Above the saw's roof a hand-swung arm carries the operator's screen. This part is its level span, between the elbow at the pivot and the elbow at the outer end.

Each elbow has a square socket of 80.4 mm with corners of radius 8.5, 70 deep. The mouths face each other, 660 mm apart on one axis. In the left wall of each socket, seen from the pivot, are two 6.6 mm holes at mid-height, 20 and 50 mm from the mouth. A 14 mm cable bundle runs through from elbow to elbow.

For the arm with its screen, take a load of 45 kg hanging 800 mm from the inner socket's mouth. The screen should not visibly sag or bounce when somebody touches it. Indoors and dry, 15 to 30 °C, 30 a year.

A stock square tube needs only a saw, a drill and a tap, and at times a grinder. I take S235, 80 by 80 by 6 mm, cut to 660 + 2 × 70 = 800 mm, so it reaches the floor of both sockets. The cables have 68 mm inside. Stock tube is rolled to within 1%, so it can measure 80.8 mm, too big for a socket of 80.4. Measure each tube, and where it is over 80.2 mm, grind the outside of its last 70 mm at each end down to that.

The load does not decide the wall. The moment at the inner mouth is 45 × 9.81 × 0.8 = 353 N m, and on a section modulus of about 38,500 mm³ that is 9 MPa. The outer end sinks by about 0.2 mm.

The screws decide it. Nobody can hold a nut inside the tube, so its own wall is tapped M6, and 6 mm gives six turns of thread where 3 mm would give three. There are two threads at each end, 20 and 50 mm from it, all on the left side. The screws pull the tube against that wall of the socket and take up the 0.4 mm of play sideways, but not up and down. There two M6 screws 30 mm apart hold only about 40 N m by friction, so under 353 N m the tube tips by 0.4 mm in 70, and the load sinks by 800 × 0.4 / 70 = 4.6 mm, far more than the tube bends. As drawn, then, the screen sags visibly. Before the screws are tightened, two steel shims of 60 by 70 mm, each half as thick as the gap, must go into each socket, one under the tube and one over it. A single shim under a tube rolled to 79.2 mm would set its threads 0.6 mm too high, and the 6.6 mm holes give the screws only 0.3 mm.

The model, in build123d:

```python
"""Arm beam, stood on end: z = 0 is its end on the floor of the inner socket, and +z runs outward. +y is the left side, seen from the pivot, and +x is the underside."""

from build123d import *

ARM_REACH = 960
TUBE = 80
TUBE_WALL = 6
TUBE_R = 9
ROOT_ELBOW, END_ELBOW = (160, 162), (140, 200)  # reach from the upright axis, and height
SOCKET = 70
SOCKET_SCREWS = (20, 50)
CUT = Mode.SUBTRACT


def at(origin, z=(0, 0, 1), x=(1, 0, 0)):
    return Plane(origin, x_dir=x, z_dir=z).location


def upright(side, x, y, z):
    """Faces +y for side 1 and -y for side -1; its own y runs along +z."""
    return at((x, side * y, z), (0, side, 0), (-side, 0, 0))


def rounds(points, d, z0, z1, place=Location(), mode=Mode.ADD):
    with Locations(*[place * Pos(u, v, (z0 + z1) / 2) for u, v in points]):
        Cylinder(d / 2, abs(z1 - z0), mode=mode)


def holes(points, d, z0, z1, place=Location()):
    rounds(points, d, z0, z1, place, CUT)


def prism(sketch, z0, z1, place=Location(), mode=Mode.ADD):
    extrude(place * Pos(0, 0, z0) * sketch, amount=z1 - z0, dir=Plane(place).z_dir, mode=mode)


def oblong(wide, high, r=0, middle=(0, 0)):
    with BuildSketch() as sketch:
        with Locations(middle):
            RectangleRounded(wide, high, r) if r else Rectangle(wide, high)
    return sketch.sketch


BEAM_LONG = ARM_REACH - ROOT_ELBOW[0] - END_ELBOW[0] + 2 * SOCKET
BEAM_SCREWS = [z for u in SOCKET_SCREWS for z in (SOCKET - u, BEAM_LONG - SOCKET + u)]
long = BEAM_LONG
screws = BEAM_SCREWS

with BuildPart() as tube:
    prism(oblong(TUBE, TUBE, TUBE_R), 0, long)
    prism(oblong(TUBE - 2 * TUBE_WALL, TUBE - 2 * TUBE_WALL, TUBE_R - TUBE_WALL), 0, long, mode=CUT)
    holes([(0, z) for z in screws], 6, 0, TUBE, upright(1, 0, 0, 0))

result = tube.part
```
